- Holds two frame plates apart near their edges and gives the body's covers something to screw to.
- The plates' facing surfaces are 46 mm apart, and both have 3.4 mm holes in line.
- An M3 screw enters from each end. Depending on the place, it reaches 6.8 to 9 mm past the plate's face.
- The screws clamp with up to 1 kN. Cast clamps elsewhere carry the flight loads and set the same 46 mm.
- Damp air, −10 to 45 °C.
- 12,000 a year.

A plain round post does this job. I saw it from 6.35 mm bar in 6061-T6, then face, drill and tap each end in a collet. Facing matters most: at 46 mm the post must match the clamps that set the plates' distance, or it would bow the plates.

Each end has 10 mm of M3 thread, so the longest screw, at 9 mm, doesn't bottom. The drill goes 13 mm deep to give the tap room. The middle stays solid.

Around the thread, π/4 × (6.35² − 3²) = 25 mm² remains, and 1 kN puts 41 MPa on it. Small chamfers of 0.3 mm take off the burrs without costing much seat.

The model, in FreeCAD:

```python
"""Standoff."""

import FreeCAD as App
import Part
from FreeCAD import Vector

SADDLE_H = 23
POST_D = 6.35
Z = Vector(0, 0, 1)


def bore(shape, start, direction, d, length):
    return shape.cut(Part.makeCylinder(d / 2, length, start, direction))


POST_THREAD, POST_DRILL, POST_CHAMFER = 10, 13, 0.3

length = 2 * SADDLE_H
post = Part.makeCylinder(POST_D / 2, length)
post = post.makeChamfer(POST_CHAMFER, [e for e in post.Edges if isinstance(e.Curve, Part.Circle)])
for z, direction in ((0, Z), (length, Z * -1)):
    post = bore(post, Vector(0, 0, z), direction, 3, POST_THREAD)
    post = bore(post, Vector(0, 0, z), direction, 2.5, POST_DRILL)

result = post
Part.show(result)
```
